Steering at a drone's tail comes from a hinged surface in each tail panel; design the right one. Datum: the hinge line, x aft, y down the panel from the ridge, z out of its upper face.

The notch runs from y 13.5 to 374.5, and a carbon spar keeps that length constant. The trailing edge lies at x 21.5 at y 15 and x 33 at y 373, continuing a symmetrical 12% section of chord 80 to 104 mm, thickened evenly from nose to tail so that the trailing edge is 2.1 thick. The panel's hollow round the hinge has a radius of 2.4 at the ridge end, growing to 3.7, and its lips end 1 ahead of the hinge line. A 2 mm steel wire is the hinge, and a knuckle 6 wide at y 194 supports its middle.

The pushrod's ball link bolts on at 13.2 below the hinge, with its ball at y 342 and its M2 stud through y 346 to 348. It pushes with 35 N at stall. Travel is ±25°, from -20 to 70 °C. 200 a year.

The notch stays constant while a plastic surface grows, so length is the first decision. In PA12, 358 mm grows by 358 x 0.0001 x 50 = 1.8 between 20 and 70 °C. I leave 1.5 at each end. The middle slot is 6.6 wide for the 6 knuckle and locates the surface, so growth splits to 0.9 an end and 0.3 remains at the drawn length. Sintering can leave the surface about 0.3%, or 1.1, too long, which takes 0.5 more an end. Any end that stands more than 179 from the slot's middle is therefore ground back to that.

Sintering gives a hollow body with its horn in one piece. Walls are 0.9, or about 0.75 where the wire's hole passes the nose at the ridge end, with two bays between solid ends and a solid middle. A 4 mm hole at each end lets the powder out.

The round nose keeps 0.5 from the panel's hollow, but the flank that rises behind it needs more room than lips 1 ahead of the hinge line leave. At 25° the flank comes within 0.4 of such a lip at the ridge end and within 0.05 at y 373. The wire's play of 0.15 a side is more than that, so the surface can jam short of full travel. I therefore ask the panel's designer to end its lips 2 ahead of the hinge line instead of 1; then 0.5 remains through the whole travel. This surface must not go into a panel without that cut. The wire runs in a 2.3 hole through the solid ends and the middle, and lies free in most of the two bays. The horn is 4 thick, from y 346 to 350, with a 2.2 hole for the stud. At stall the direct pull of 35 N loads the nylon beside that hole at about 2.3 MPa. The ball lies 6 to the side of the horn's middle, so the pull also wrings the horn with 35 x 6 = 210 N mm. The horn slopes at 48°, and just above the stud it measures only 6.6 x 4 square to its slope. There 141 N mm bends it, at 8 MPa, and 156 N mm twists it, at 6.3 MPa in shear; combined, that is about 14 MPa. Sintered PA12 bears about 45 at 20 °C but little over 20 at 70. A horn 2 thick would reach about 41 MPa, and a stall in the heat could bend it for good. The stud now has 2 more of nylon to pass before its nut, so I ask the pushrod's designer for a ball link with a stud 2 longer. The model below leaves out the panel and its lips.

The part in FreeCAD (millimetres):

```python
"""Ruddervator right."""

import math
import FreeCAD as App
import Part
from FreeCAD import Vector

FIT = 0.3  # play of a tab, tube or wire in a hole that is cut or sintered
NYLON = 0.9
THICKNESS = 0.12
EDGE = 1.05
BOOM_Y = 415
FLAP_LENGTH, FLAP_GAP, HINGE_D, KNUCKLE = 360, 1.5, 2, 6
SERVO_ARM = 13
HORN_Y = (-0.5, 3.5)  # the horn's faces, from servo_y toward the ridge; 4 thick, since a stall in the heat could bend one of 2
RIDGE_Z = 207
TAIL_DROP = 4
TAIL_SPAN = math.hypot(RIDGE_Z + TAIL_DROP, BOOM_Y)
TAIL_PANEL = ((0, -58, 79), (TAIL_SPAN, -74, 110), 0)
RUDDERVATOR = dict(panel=TAIL_PANEL, hinge=(0, 0), start=14, servo_y=349.5, servo_z=-0.2, facing=-1)
TAIL_JOINT_Y = RUDDERVATOR["start"] + FLAP_LENGTH + 0.5  # a seam, since the whole panel is longer than the sintering chamber
TAIL_NOTCH_Y = RUDDERVATOR["start"] - 0.5  # where the ruddervator's notch begins
RUDDERVATOR_Y = (TAIL_NOTCH_Y + FLAP_GAP, TAIL_JOINT_Y - FLAP_GAP)  # it grows in the sun, while the carbon spar holds its notch


def foil_point(lead, chord, s, way, camber, thick=THICKNESS):
    """A point of a four-digit aerofoil's upper (way 1) or lower side, s squared of the way along the chord."""
    u = s * s
    half = 5 * thick * (0.2969 * s - 0.126 * u - 0.3516 * u**2 + 0.2843 * u**3 - 0.1036 * u**4)
    return Vector(lead + u * chord, 0, chord * (4 * camber * u * (1 - u) + way * half) + way * EDGE * u)


def station(panel, y):
    """Leading edge and chord of a tapered panel at y."""
    (y0, lead0, chord0), (y1, lead1, chord1), _ = panel
    share = (y - y0) / (y1 - y0)
    return lead0 + share * (lead1 - lead0), chord0 + share * (chord1 - chord0)


def surface(panel, x, y, way):
    """Height of a panel's upper (way 1) or lower side."""
    lead, chord = station(panel, y)
    return foil_point(lead, chord, math.sqrt((x - lead) / chord), way, panel[2]).z


def block(xs, ys, zs):
    """A box between pairs of coordinates."""
    return Part.makeBox(length(xs), length(ys), length(zs), Vector(xs[0], ys[0], zs[0]))


def spanwise(d, at, y0, y1):
    """A cylinder along a panel's span through the point (x, z)."""
    return Part.makeCylinder(d / 2, y1 - y0, Vector(at[0], y0, at[1]), Vector(0, 1, 0))


def middle(pair):
    return (pair[0] + pair[1]) / 2


def length(pair):
    return pair[1] - pair[0]


def nose_radius(flap, y):
    x, z = flap["hinge"]
    return min(way * (surface(flap["panel"], x - 1, y, way) - z) for way in (1, -1)) - 1.6


def flap_section(flap, y, inset=0):
    """A round nose about the hinge line, then the panel's own aerofoil."""
    (x, z), panel, r = flap["hinge"], flap["panel"], nose_radius(flap, y) - inset
    xs = (x + 2 + inset / 2, sum(station(panel, y)) - 4 * inset)

    def side(way):
        return [Vector(at, y, surface(panel, at, y, way) - way * inset) for at in (xs[0], middle(xs), xs[1])]

    def curve(a, m, b):
        bezier = Part.BezierCurve()
        bezier.setPoles([a, m * 2 - (a + b) * 0.5, b])
        return bezier.toShape()

    top, bottom = side(1), side(-1)
    high, low = Vector(x, y, z + r), Vector(x, y, z - r)
    return Part.Wire([
        Part.Arc(low, Vector(x - r, y, z), high).toShape(),
        Part.LineSegment(high, top[0]).toShape(),
        curve(*top),
        Part.LineSegment(top[2], bottom[2]).toShape(),
        curve(*reversed(bottom)),
        Part.LineSegment(bottom[0], low).toShape(),
    ])


def horn_y(flap):
    return tuple(sorted(flap["servo_y"] + flap["facing"] * y for y in HORN_Y))


def control_surface(flap, span, bays):
    """Hollow between solid ends, with the horn on its underside and a slot for the middle knuckle."""
    (x, z), ball_z = flap["hinge"], flap["servo_z"] - SERVO_ARM
    y = horn_y(flap)[0]

    def under(at):
        return Vector(at, y, surface(flap["panel"], at, y, -1) + 1)

    part = Part.makeLoft([flap_section(flap, end) for end in span], True, True)
    room = Part.makeLoft([flap_section(flap, end, NYLON) for end in span], True, True)
    for bay in bays:
        part = part.cut(room.common(block((x - 10, x + 60), bay, (-20, 20))))

    corners = [under(x + 3), Vector(x - 2, y, ball_z + 2.2), Vector(x + 1.6, y, ball_z - 2.5), under(x + 19)]
    horn = Part.Face(Part.makePolygon(corners + corners[:1])).extrude(Vector(0, length(HORN_Y), 0))
    horn = horn.fuse(spanwise(2 * 3, (x, ball_z), *horn_y(flap)))
    horn = horn.cut(spanwise(2 * 1.1, (x, ball_z), y - 1, horn_y(flap)[1] + 1))
    part = part.fuse(horn.removeSplitter()).removeSplitter()

    part = part.cut(block((x - 8, x + 3.2), (middle(span) - KNUCKLE / 2 - 0.3, middle(span) + KNUCKLE / 2 + 0.3), (z - 9, z + 9)))
    part = part.cut(spanwise(HINGE_D + FIT, (x, z), span[0] - 1, span[1] + 1))
    for ends in ((span[0] - 1, bays[0][0] + 1), (bays[1][1] - 1, span[1] + 1)):  # the powder's way out
        part = part.cut(spanwise(4, (x + 4.5, z), *ends))
    return part.removeSplitter()


def make_ruddervator_right():
    y0, y1 = RUDDERVATOR_Y
    return control_surface(RUDDERVATOR, (y0, y1), ((y0 + 4, middle((y0, y1)) - 5), (middle((y0, y1)) + 5, horn_y(RUDDERVATOR)[0] - 1)))


result = make_ruddervator_right()
Part.show(result)
```
